- Seals the lid of a motor's conduit box against dust, oil mist and splashes.
- Box rim: flat, 102 x 146, corner radius 12. Its opening is 84 x 110, corner radius 13, on the same centre.
- Four M4 lid screws pass through the joint on a rectangle of 80 x 127.
- Lid: pressed sheet, 1.2 mm thick, flat to a few tenths of a millimetre round the rim. Its middle, 87 x 131 with corner radius 26.5 on the same centre, is raised 6 mm and does not touch the seal.
- An electrician opens the lid to change the voltage and must be able to use the same seal again.
- 2,000 a year.

The seal has to make up for a sheet lid that is not quite flat, and survive being opened. NBR withstands oil mist and springs back after use.

It is 1.5 mm thick and meant to be tightened to 1.2 mm. That is a 20 % squeeze. Where the lid stands 0.3 mm high the rubber would only touch, so count on 0.2 mm of unevenness; a worse lid needs the screws a little tighter. Solid rubber is stiff, too: at 60 Shore A this squeeze takes at least 0.7 MPa, on about 3,700 mm² some 2.6 kN, or 650 N a screw, and that bows the lid between screws 127 mm apart. Order the sheet in 40 Shore A, which needs less than half of that. On the first lids, a strip of paper shut in at the middle of each long side must be held fast.

The outline is 101 x 145 mm, half a millimetre inside the rim all round, so no rubber shows or catches. The window matches the box's opening, so no rubber hangs into it. The lid presses only outside its raised middle, on a band 7 mm wide along the sides and ends.

The screws lie in the wide end strips. Their 4.5 mm holes keep at least 6 mm of rubber on the side toward the opening, and the lid presses on 4.8 mm of it. A flat ring like this needs no mould; a steel-rule die cuts it from sheet.

The part in FreeCAD (millimetres):

```python
"""Lid gasket."""

import FreeCAD as App
import Part
from FreeCAD import Vector

BOX_W = 88
BOX_L = 114
BOX_R = 16
BOX_WALL = 3
RIM_W = 102
RIM_L = 146
RIM_R = 12
LID_SCREWS = (80, 127)
GASKET = 1.5
LID_HOLES = [(i * LID_SCREWS[0] / 2, j * LID_SCREWS[1] / 2) for i in (1, -1) for j in (1, -1)]


def rounded_plate(width, length, radius):
    plate = Part.makeBox(width, length, GASKET, Vector(-width / 2, -length / 2, 0))
    corners = [e for e in plate.Edges if e.BoundBox.ZLength > GASKET / 2]
    return plate.makeFillet(radius, corners)


gasket = rounded_plate(RIM_W - 1, RIM_L - 1, RIM_R)
opening = rounded_plate(BOX_W - 4, BOX_L - 4, BOX_R - BOX_WALL)
holes = [Part.makeCylinder(2.25, GASKET, Vector(x, y, 0)) for x, y in LID_HOLES]
gasket = gasket.cut([opening] + holes)

result = gasket
Part.show(result)
```
